On top of a drone, a 4 kg cinema camera sits on this plate, held by 1/4-20 screws, and tilts up from 0 to 45°. From the hinge axis, with s forward and x across, it turns between two rail knuckles of 3.5 mm radius at x ±20.5 to ±29.5, on M3 screws in 4.46 mm sleeves whose tips reach 1.5 mm past the knuckles' inner faces; struts 7 mm thick and wide pivot at s 22, x ±13.5 to ±20.5, on like sleeves entering from x ±29.5. The camera's base may be wider than the hinge and presses with up to 120 N, a lens support needs two M3 threads 50 mm apart at the front, and a key must reach the rails' screws at x ±25, 11 and 65 mm ahead of the hinge, with the plate at 15°. Make fifty a year.

The camera needs a flat, stiff seat with pivots square to it, so the plate is milled from aluminium 6061-T6.

It is 8 mm thick, with its top 4.5 mm above the hinge axis. That is 1 mm above the knuckles, so a wide camera base clears them. Strength does not set the thickness: 120 N acting 22 mm ahead of the struts gives about 7 MPa. The pivots do, as their 4.5 mm holes leave 1.25 mm of metal below.

A tongue 41 mm wide fits between the knuckles, with M3 threads behind 1.8 mm deep seats for the sleeves. Further forward the plate is 59 mm wide, and each strut hangs in a side slot behind a 9 mm wall that carries its sleeve. The side slots start at s 15, so the 2.2 mm corners at their rear ends give way to straight wall at s 17.2. At 45° of tilt a strut's square edge reaches back to s 17.35 and still lies flat on the wall. In slots from s 16 it would overlap the corner by 0.16 mm, and the struts would lie flat only up to about 39°. Between these corners and the notches beside the tongue, 2.6 mm of metal is left.

The middle slot is 6.6 mm wide and 56.5 mm long, so the camera can slide to balance. Beside the tongue the rear rail screws lie open. The front ones are reached through 6 mm holes by a 2.5 mm ball-ended key, held at a slight lean. From screw heads 6 mm below the hinge it crosses the 8 mm plate about 16° off the hole's axis and, at 2.8 mm over its corners, needs 5.3 mm, so 5 mm holes would not pass it. The 6 mm holes leave 1.5 mm of metal at the plate's sides. The front edge has the lens support's threads. Two 12.5 mm bores remove about 5 g.

The part in build123d (millimetres):

```python
"""Payload plate. The hinge is the x axis; the plate reaches to -y. Its tongue and the outer walls of its slots lie flush with the rails."""

from build123d import *

RAIL_IN = 20.5
RAIL_W = 9
KNUCKLE_R = 3.5
RAIL_OUT, RAIL_X = RAIL_IN + RAIL_W, RAIL_IN + RAIL_W / 2
TABLE_L, TABLE_T, TABLE_NOTCH = 80, 8, 14
TABLE_TOP = KNUCKLE_R + 1  # over the hinge: the camera's base clears knuckles and struts
TABLE_SLOT, CAMERA_SLOT = (15, 51.5, 7.5), (16, 72.5, 6.6)  # from, to, width; 6.6 takes 1/4-20 camera screws
TABLE_BORE, TABLE_KEYHOLE = (14, 64.5, 12.5), (RAIL_X, 68, 6)  # x, s, diameter; 6 passes a 2.5 mm key aslant
STRUT_S = 22
SCREW_THREAD = 10
PIVOT_HOLE = 4.5
PIVOT_SEAT = 1.8
SIDES = (1, -1)


def two(x, y):
    return [(x, y), (-x, y)]


def both_halves(half):
    return half + [(-x, y, r) for x, y, r in reversed(half) if x]


def outline(corners):
    """A sketch through corners (x, y, radius), each rounded by its own radius."""
    with BuildSketch(mode=Mode.PRIVATE) as sketch:
        with BuildLine():
            FilletPolyline(*[c[:2] for c in corners], radius=[c[2] for c in corners], close=True)
        make_face()
    face = sketch.face()
    return face if face.normal_at().Z > 0 else -face


TABLE_MID = TABLE_TOP - TABLE_T / 2
TABLE_OUTLINE = [(RAIL_OUT, -TABLE_L, 1), (RAIL_OUT, -TABLE_NOTCH, 1), (RAIL_IN, -TABLE_NOTCH, 2.2), (RAIL_IN, TABLE_TOP, 0.5)]

with BuildPart() as part:
    extrude(Pos(0, 0, TABLE_MID) * outline(both_halves(TABLE_OUTLINE)), TABLE_T / 2, both=True)
    with BuildSketch():
        with Locations((0, -sum(CAMERA_SLOT[:2]) / 2)):
            RectangleRounded(CAMERA_SLOT[2], CAMERA_SLOT[1] - CAMERA_SLOT[0], 2.5)
        with Locations(*two(RAIL_IN - TABLE_SLOT[2] / 2, -sum(TABLE_SLOT[:2]) / 2)):
            RectangleRounded(TABLE_SLOT[2], TABLE_SLOT[1] - TABLE_SLOT[0], 2.2)
    extrude(amount=TABLE_T, both=True, mode=Mode.SUBTRACT)
    for x, s, d in (TABLE_BORE, TABLE_KEYHOLE):
        with Locations(*two(x, -s)):
            Hole(d / 2)
    for side in SIDES:
        with Locations(Plane((side * RAIL_IN, 0, 0), z_dir=(side, 0, 0))):  # hinge screws, M3
            CounterBoreHole(3 / 2, PIVOT_HOLE / 2, PIVOT_SEAT, SCREW_THREAD)
        with Locations(Plane((side * RAIL_OUT, -STRUT_S, 0), z_dir=(side, 0, 0))):  # strut pivots
            Hole(PIVOT_HOLE / 2, RAIL_W + 1)
        with Locations(Plane((side * TABLE_KEYHOLE[0], -TABLE_L, TABLE_MID), z_dir=(0, -1, 0))):  # M3 for a lens support
            Hole(3 / 2, TABLE_L - TABLE_KEYHOLE[1])

result = part.part
```
